A robot's base axis turns a little more than 360°, so its end stop has to trail: a loose piece carries two rubber blocks and passes the blow from a lug on the turning column to a lug on the fixed base, swinging ±50° about the axis. Heights are from the base's deck. The piece is centred by a reducer case of 245 mm diameter, which ends 70 mm up; its flange, 295 mm across, stands 30 mm high on the deck, the screw heads on it reach 42 mm, and the column's hub starts at 75 mm. Flat tracks guide it above and below: at 0 mm between radii 148 and 200 mm, at 91 mm between radii 146 and 204 mm.

Each block is 86 high, 50 wide and 55 thick, held by two M8 screws 44 mm apart in height. Their free faces lie at ±34°, centred on radius 176 mm. The fixed lug meets the lower half of one block, the column's lug the upper half of the other, with about 72 kN each. Both lugs start at radius 152 mm, and what goes round the case must pass inside them. We need 1,200 a year.

The two pushes are not in line. Each is tilted by 34°, so together they throw the piece outward with 2 × 72 × sin 34° = 80 kN. A closed ring round the reducer case holds it: bored 245.3, 296 outside and 26 thick, it sees 40 kN on each side, or about 60 MPa in direct tension. Bending comes on top, and is far larger. With 0.3 mm of play the ring lifts off the case as far as about 85° to each side of the horn, and is bent most at the horn's neck, 64 mm wide: about 0.26 × 40 kN × 135.3 mm = 1.4 kN m, on 26 × 25.35² / 6 = 2,780 mm³, is 505 MPa. Together that is about 570 MPa, and common ductile iron yields at 250 to 420 MPa, so the piece is cast in austempered ductile iron with a yield of 700 MPa. A lighter ring, bored 246, 292 outside and 22 thick, would bend for good even in that: with 1 mm of play the case holds it later, the factor rises to about 0.3, and it would see about 910 MPa. At 296 the ring is still 4 mm inside the lugs. The bending is still to be tested. Ductile iron takes such a blow without cracking, and sand casting gives ring and horn in one piece. Its faces and threads are cut before it is austempered, while it is soft; the bore is finished afterwards, since the iron grows a little.

The ring lies from 44 to 70 mm up, just over the screw heads, up to the end of the case and 5 mm under the hub. Its far side, some 300 mm from the horn's sole, can sink 2 mm onto the screw heads; that takes 26 × 2 / 300 = 0.17 mm of the 0.3 mm of play, so it still turns. The horn is 90 mm high, which leaves 1 mm between the tracks. Since one push comes high and the other low, the horn wants to tip, so its top and sole are milled to bear flat on the tracks. The two block seats are milled as well, about 106 mm apart at their centres, each with two M8 threads 16 mm deep. Their cutter is 16 mm across, as one of 20 mm would nick the ring by 0.4 mm beside the neck, where it is bent most.

The part in build123d (millimetres):

```python
"""Trailing stop."""

import math
from types import SimpleNamespace as Sizes
from build123d import *

PITCH = {3: 0.5, 4: 0.7, 5: 0.8, 6: 1, 8: 1.25, 10: 1.5, 12: 1.75, 16: 2}
STOCK, END_STOCK, DRAFT, LEAD_IN = 3, 4, 1.5, 0.5  # stock on milled faces and on the horn's ends, draft in degrees, lead-in of fits
A1_BUFFER = Sizes(wide=50, high=86, thick=55, plate=6, screws=((-22, 0), (22, 0)))
MAIN_REDUCER = Sizes(name="Main reducer", flange=295, plate=30, spigot=245, back=45, front=70, out=80, carrier=210, pins=46, cranks=60, centre=36,
                     case_bolt=12, case_circle=272, case_count=16, bolt=16, circle=150, angles=range(15, 360, 30), deep=26,
                     kg=44, rating="two-stage cycloidal reducer, size 380, 3724 N m, 139 or 185 to 1")
STOP_R = 176
STOP_RING = Sizes(bore=MAIN_REDUCER.spigot + 0.3, d=296, mid=57, thick=26, horn=90)  # austempered ductile iron, yield 700 MPa; bored after that treatment
STOP_HALF = 34


def polar(r, angle):
    return r * math.cos(math.radians(angle)), r * math.sin(math.radians(angle))


def outline(corners):
    """A face through corners (x, y), or (x, y, radius) where they are rounded."""
    points, turns = [Vector(c[0], c[1]) for c in corners], []
    for k, corner in enumerate(corners):
        here = points[k]
        if len(corner) == 2:
            turns.append([here])
            continue
        back, on = (points[k - 1] - here).normalized(), (points[(k + 1) % len(points)] - here).normalized()
        half = math.acos(back.dot(on)) / 2
        reach = corner[2] / math.tan(half)
        turns.append([here + back * reach, here + (back + on).normalized() * corner[2] * (1 / math.sin(half) - 1), here + on * reach])
    edges = []
    for turn, following in zip(turns, turns[1:] + turns[:1]):
        edges += [Edge.make_three_point_arc(*turn)] if len(turn) > 1 else []
        edges += [Edge.make_line(turn[-1], following[0])] if (turn[-1] - following[0]).length > 1e-6 else []
    face = Face(Wire(edges))
    return face if face.normal_at().Z > 0 else -face


def oblong(x0, x1, y0, y1, *radius):
    return [(x0, y0, *radius), (x1, y0, *radius), (x1, y1, *radius), (x0, y1, *radius)]


def sector(r0, r1, first, last):
    inner, outer = ([Vector(polar(r, a)) for a in (first, (first + last) / 2, last)] for r in (r0, r1))
    return Face(Wire([Edge.make_line(inner[0], outer[0]), Edge.make_three_point_arc(*outer), Edge.make_line(outer[2], inner[2]), Edge.make_three_point_arc(*inner[::-1])]))


def disc(d, at=(0, 0)):
    return Face(Wire.make_circle(d / 2, Plane((*at, 0))))


def side(way, at, x=0, y=0):
    """The plane that looks along "+X" to "-Z" and lies at that coordinate; x and y shift its origin along the other two axes, in their order."""
    k, sign = "XYZ".index(way[1]), int(way[0] + "1")
    origin, normal = ((*others[:k], value, *others[k:]) for others, value in (((x, y), at), ((0, 0), sign)))
    return Plane(origin, x_dir=(0, 0, 1) if k == 0 else (1, 0, 0), z_dir=normal)


def radial(r, angle, z, about=Plane.XY):
    """The plane that looks outward at that radius, angle and height; its x lies along the axis."""
    return Plane(about.location * Plane((*polar(r, angle), z), x_dir=(0, 0, 1), z_dir=(*polar(1, angle), 0)).location)


def turned(profile, on=Plane.XY, mode=Mode.ADD):
    """Revolves a profile of (radius, z) about the plane's normal."""
    return revolve(on.location * Plane.XZ.location * outline(profile), Axis(on.origin, on.z_dir), mode=mode)


def prism(face, z0, z1, on=Plane.XY, taper=0, mode=Mode.ADD):
    """Extrudes a face from z0 to z1; with a taper it narrows toward z1."""
    return extrude(on.offset(z0).location * (face if z1 > z0 else -face), amount=abs(z1 - z0), taper=taper, mode=mode)


def lug(corners, half, on=Plane.XY):
    """A block across the parting, with draft both ways."""
    with BuildPart(mode=Mode.PRIVATE) as block:
        for reach in (half, -half):
            prism(outline(corners), 0, reach, on, DRAFT)
    add(block.part, clean=False)


def bore(on, d, depth, spots=((0, 0),), cored=0, above=0, fit=False):
    """A flat-bottomed bore, opened from a hole of the cored size; a fit is H7 and has a lead-in."""
    return Sizes(kind="bore", on=on, spots=spots, d=d, depth=depth, cored=cored, above=above, fit=fit)


def slot(on, start, end, d, depth, above=0):
    return Sizes(kind="slot", on=on, spots=[(0, 0)], start=start, end=end, d=d, depth=depth, above=above)


def tapped(on, thread, deep, spots=((0, 0),), above=0, pitch=None, depth=None, jig=False):
    pitch = pitch or PITCH[thread]
    return Sizes(kind="hole", on=on, spots=spots, d=round(thread - pitch + 0.01, 1), depth=depth or deep + 2.5 * pitch, above=above, ream=False, jig=jig, thread=thread, deep=deep, pitch=pitch)


def stop_face(on, y, way, r0, r1, depth, d=20):
    """A wall at y, from r0 to r1 along x, that is milled from the side that way, with a cutter of that diameter."""
    return slot(on, (r0, y + way * d / 2), (r1, y + way * d / 2), d, depth)


def removed(cut):
    """What one cut takes away, about its own origin."""
    top = cut.above + 0.5
    with BuildPart() as room:
        if cut.kind == "facing":
            prism(outline(oblong(-cut.wide / 2, cut.wide / 2, -cut.high / 2, cut.high / 2, *[10] * abs(cut.walled))) if cut.high else disc(cut.wide), 0, top)
        elif cut.kind == "slot":
            with BuildSketch(Plane.XY.offset(-cut.depth)):
                SlotCenterPoint((Vector(cut.start) + Vector(cut.end)) / 2, cut.end, cut.d)
            extrude(amount=cut.depth + top)
        elif cut.kind == "track":
            prism(sector(cut.inside / 2, cut.d / 2, cut.first, cut.last), 0, top)
        elif cut.kind == "notch":
            prism(outline([(0, -cut.depth), (cut.depth + top, top), (-cut.depth - top, top)]), -cut.long / 2, cut.long / 2, Plane.YZ)
        elif cut.kind == "bore":
            r = cut.d / 2
            turned([(0, -cut.depth), (r, -cut.depth), *([(r, -LEAD_IN), (r + LEAD_IN + top, top)] if cut.fit else [(r, top)]), (0, top)])
        else:
            r, point = cut.d / 2, math.tan(math.radians(31 if cut.jig else 20))
            mouth = [(r, -cut.deep), (cut.thread / 2, -cut.deep), (cut.thread / 2, top)] if cut.thread else [(r, top)]
            turned([(0, -cut.depth - r * point), (r, -cut.depth), *mouth, (0, top)])
    return room.part.solid()


def machine(cuts):
    for cut in cuts.values():
        room = removed(cut)
        add([cut.on.location * Pos(*spot) * room for spot in cut.spots], mode=Mode.SUBTRACT, clean=False)


def cast(skin, cores=((), ()), pockets=()):
    """The raw casting: its skin, less rooms, prints and open pockets."""
    add(skin, clean=False)
    for hollow in (*cores[0], *cores[1], *pockets):
        add(hollow, mode=Mode.SUBTRACT, clean=False)


HORN_ENDS = {s: Plane(Rot(0, 0, s * STOP_HALF) * Pos(STOP_R, -s * A1_BUFFER.thick, 0)) for s in (-1, 1)}  # z = 0 lies on the deck
STOP_CUTS = {
    "ring": bore(side("+Z", STOP_RING.mid + STOP_RING.thick / 2), STOP_RING.bore, STOP_RING.thick + 1, cored=STOP_RING.bore - 2 * STOCK),
    "top": bore(side("+Z", STOP_RING.horn, STOP_R), 160, 0, above=STOCK),
    "gate flat": slot(side("+Z", STOP_RING.horn, STOP_R + 30), (0, -24), (0, 24), 20, STOP_RING.horn - STOP_RING.mid + 2),
    "sole": bore(side("-Z", 0, STOP_R), 160, 0, above=STOCK),
    **{f"{half} buffer seat {s}": stop_face(on, 0, way, -A1_BUFFER.wide / 2, A1_BUFFER.wide / 2 + 5, STOP_RING.horn / 2 + 1, 16)  # a cutter of 20 would nick the ring
       for s, end in HORN_ENDS.items() for half, on, way in (("upper", end.offset(STOP_RING.horn), s), ("lower", Plane(end.location * Rot(180, 0, 0)), -s))},
    **{f"buffer screws {s}": tapped(radial(0, s * 90, STOP_RING.horn / 2, end), 8, 16, A1_BUFFER.screws, jig=True) for s, end in HORN_ENDS.items()},
}


def stop_skin():
    inner, outer, mid, half = STOP_RING.bore / 2 - STOCK, STOP_RING.d / 2, STOP_RING.mid, STOP_RING.thick / 2
    corners = [tuple(HORN_ENDS[s].from_local_coords((x, s * END_STOCK)))[:2] + (3,) for s, x in ((-1, -27), (-1, 28), (1, 28), (1, -27))]
    with BuildPart() as skin:
        turned([(inner, mid), (inner + 0.3, mid - half), (outer - 0.3, mid - half, 2), (outer, mid), (outer - 0.3, mid + half, 2), (inner + 0.3, mid + half)], Plane.XY.rotated((0, 0, 180)))
        lug(oblong(outer - 14, STOP_R, -32, 32), half - 1, Plane.XY.offset(mid))
        for z in (-STOCK, STOP_RING.horn + STOCK):
            prism(outline(corners), mid, z, taper=1.05)
    return skin.part


with BuildPart() as stop:
    cast(stop_skin())
    machine(STOP_CUTS)

result = stop.part
```
